Background: a 3 lb combat robot needs a right flank that shields its wheels and gears from opponents' blades. Measure x outward from the centre plane, y rearward from the front lower edge, z from the floor.

- Inner face at x 90; gears turn up to x 88.5. Room outward to x 110.
- Axle heads, 8 mm, at y 32 and 112, z 26, reach x 94.5 and need sideways support.
- A 13 mm pinion boss at y 72, z 26 turns up to x 94.5.
- Three M4 screws from outside at y 53.5, 67 and 80.5, z 9.5, enter a threaded strip 6 mm thick, 36 long and 10 high, standing at z 4.5 against x 90 to 96. It stands on a wing of the base plate, z 3 to 4.5 and y 56.5 to 85.5, which also reaches x 96.
- The deck's underside is at z 51.8 (y 14), 50.2 (y 75) and 47.4 (y 98). Its M4 screws enter the wall at x 95, y 14, 45 and 89.
- Front armour leans back 4°.
- Comes off for wheel changes; two a year.

A wall that must be thick at screws and axle heads but light elsewhere suits sintered PA12, which needs no mould for two pieces a year.

The wall is 10 mm thick overall. Pockets 6 mm deep from inside leave a 4 mm skin, and one of them gives the turning pinion boss 1.5 mm of end clearance. The outside stays flat, with no pocket edges for a blade to catch.

Each axle head enters an 8.4 mm socket, 6 mm deep, with a lead-in. If the lower edge only sloped up to the tail, with the rear socket open through it over its full 8.4 mm, nothing would hold the 8 mm head downward and to the rear. Such an edge passes only 3 mm from the rear axle's middle and leaves almost half of the 47.5 mm rear gear bare to a blade. The wall is therefore filled out to a radius of 24 mm round that axle, 2 mm clear of the floor, and the socket is closed, with 3 mm of full-thickness wall all round it. The filling also takes in the corner ahead of the gear, where a notch in the lower edge could catch a blade. The rest of the filling is a 4 mm skin: this adds about 4 g, or 8 g with the same filling on the left wall, which is asked of that wall's designer. The robot, estimated at 1350 g without the fillings, then comes to about 1358 g and may weigh 1361 g. At the full 10 mm the two walls would gain about 19 g, which is too much.

A 37.6 mm long recess takes the threaded strip, and three 4.5 mm holes pass its screws. Deck screws need threads that survive repeated opening, so three 5 mm holes, 7 mm deep and square to the deck, take melted-in M4 inserts.

CAD program (CadQuery, mm):

```python
"""Right side wall. Origin: on the centre plane, at the front lower edge and the floor; x points to the robot's left, so the finished wall lies at x -100 to -90."""

from math import cos, radians, sin, tan
import cadquery as cq

HALF_WIDTH = 100
LEAN, FRONT_Z = 4, 1  # the front leans back from its lower edge
CREASE_Y, CREASE_Z = 75, 50.2  # underside of the deck, where its slope changes
DECK_FALL = 1.5
REAR_FALL = 7
LIP_T, LIP_TOP = 2.5, 55  # up the front face
GAP = 0.2  # between printed pieces
BASE_Z, BASE_T = 3, 1.5
FLOOR_Z = BASE_Z + BASE_T
DECK_FRONT_Y = 6.5
DECK_REAR_Y = 98
DECK_SCREW_X, DECK_SCREW_Y = 95, (14, 45, 89)
SIDE_T, SIDE_TOE_Z = 10, 1.5
SIDE_SKIN = 4
SIDE_TAIL = [(86.5, 4.5), (124.5, 31), (126, 41.5)]  # y, z
REAR_SKIN_R, REAR_SKIN_FOOT = 24, (110, 2.5)  # covers the rear gear; the foot leads the lower edge into the round without a notch
SOCKET_WALL = 3  # round the rear axle's head
SIDE_POCKETS = [[(3.5, 5), (30.5, 6), (30.5, 18.5), (24.5, 22), (24.5, 30), (30.5, 33.5), (30.5, 48), (19.5, 48), (19, 42), (6, 42)],
                [(33.5, 6), (45, 6.5), (45, 17.5), (99, 17.5), (104.5, 22), (104.5, 30), (109, 33.5), (122, 33.5), (122.5, 39), (95, 44.5), (94, 39), (84, 40), (83.5, 46), (50.5, 47.5),
                 (50, 41.5), (40, 41.5), (39.5, 48), (33.5, 48), (33.5, 33.5), (39.5, 30), (39.5, 22), (33.5, 18.5)]]
SIDE_SCREW_Y, SIDE_SCREW_Z, SIDE_PITCH = 67, 9.5, 13.5
STRIP_T, STRIP_H, STRIP_L = 6, 10, 36
TYRE_D = 52
FRONT_AXLE_Y = 32
MODULE = 2.5
GEAR_TEETH = 17
PINION_TEETH = 15
AXLE_Z = TYRE_D / 2
MESH = MODULE * (GEAR_TEETH + PINION_TEETH) / 2
DRIVE_Y = FRONT_AXLE_Y + MESH
AXLE_Y = (FRONT_AXLE_Y, DRIVE_Y + MESH)
AXLE_HEAD_D = 8
CLEAR = {2: 2.4, 3: 3.4, 4: 4.5}
INSERT_L = 6
LEAD_IN = 0.3


def sloped(y, z, fall):
    """A plane through y, z that falls toward the rear; its own y runs along the slope."""
    return cq.Plane((0, y, z), (1, 0, 0), (0, sin(radians(fall)), cos(radians(fall))))


def on(plane, along, out=0):
    """The y and z of a point on a sloped plane."""
    p = plane.toWorldCoords((0, along, out))
    return p.y, p.z


def deck(y, up=0):
    """The plane of the deck's underside at y, or one that much above it."""
    fall = DECK_FALL if y <= CREASE_Y else REAR_FALL
    return sloped(y, CREASE_Z - (y - CREASE_Y) * tan(radians(fall)) + up / cos(radians(fall)), fall)


def under_deck(y, up=0):
    return on(deck(y, up), 0)


def front(z, back=0):
    """The y and z of the front face at height z, or of a face that far behind it."""
    return (z - FRONT_Z) * tan(radians(LEAN)) + back / cos(radians(LEAN)), z


FRONT = sloped(0, FRONT_Z, LEAN - 90)
LIP = [under_deck(DECK_FRONT_Y - GAP), on(FRONT, LIP_TOP, -LIP_T), on(FRONT, LIP_TOP)]

inner = HALF_WIDTH - SIDE_T
wall = (
    cq.Workplane("YZ", origin=(-inner, 0, 0))
    .polyline([front(SIDE_TOE_Z), *SIDE_TAIL, under_deck(DECK_REAR_Y), under_deck(CREASE_Y), *LIP])
    .close()
    .extrude(-SIDE_T)
)
for outline in SIDE_POCKETS:
    pocket = (
        cq.Workplane("YZ", origin=(-inner, 0, 0))
        .polyline(outline)
        .close()
        .extrude(-(SIDE_T - SIDE_SKIN))
        .edges("|X")
        .fillet(2)
    )
    wall = wall.cut(pocket)

# seat of the nut strip
wall = (
    wall.moveTo(SIDE_SCREW_Y, 0)
    .rect(STRIP_L + 8 * GAP, 2 * (FLOOR_Z + STRIP_H + GAP))
    .cutBlind(-STRIP_T)
)

# skin over the rear gear
rear_skin = (
    cq.Workplane("YZ", origin=(-(HALF_WIDTH - SIDE_SKIN), 0, 0))
    .polyline([SIDE_TAIL[0], REAR_SKIN_FOOT, (AXLE_Y[1], AXLE_Z)])
    .close()
    .extrude(-SIDE_SKIN)
    .moveTo(AXLE_Y[1], AXLE_Z)
    .circle(REAR_SKIN_R)
    .extrude(-SIDE_SKIN)
)
wall = wall.union(rear_skin)

wall = (
    wall
    # full thickness round the rear socket
    .moveTo(AXLE_Y[1], AXLE_Z)
    .circle(AXLE_HEAD_D / 2 + GAP + SOCKET_WALL)
    .extrude(-SIDE_T)
    # sockets for the axles' heads
    .pushPoints([(y, AXLE_Z) for y in AXLE_Y])
    .cskHole(AXLE_HEAD_D + 2 * GAP, AXLE_HEAD_D + 4 * LEAD_IN, 90, depth=STRIP_T)
    .pushPoints([(SIDE_SCREW_Y + k * SIDE_PITCH, SIDE_SCREW_Z) for k in (-1, 0, 1)])
    .hole(CLEAR[4])
)
for y in DECK_SCREW_Y:
    wall = wall.cut(cq.Workplane(deck(y)).center(-DECK_SCREW_X, 0).circle(2.5).extrude(-(INSERT_L + 1)))

result = wall
```
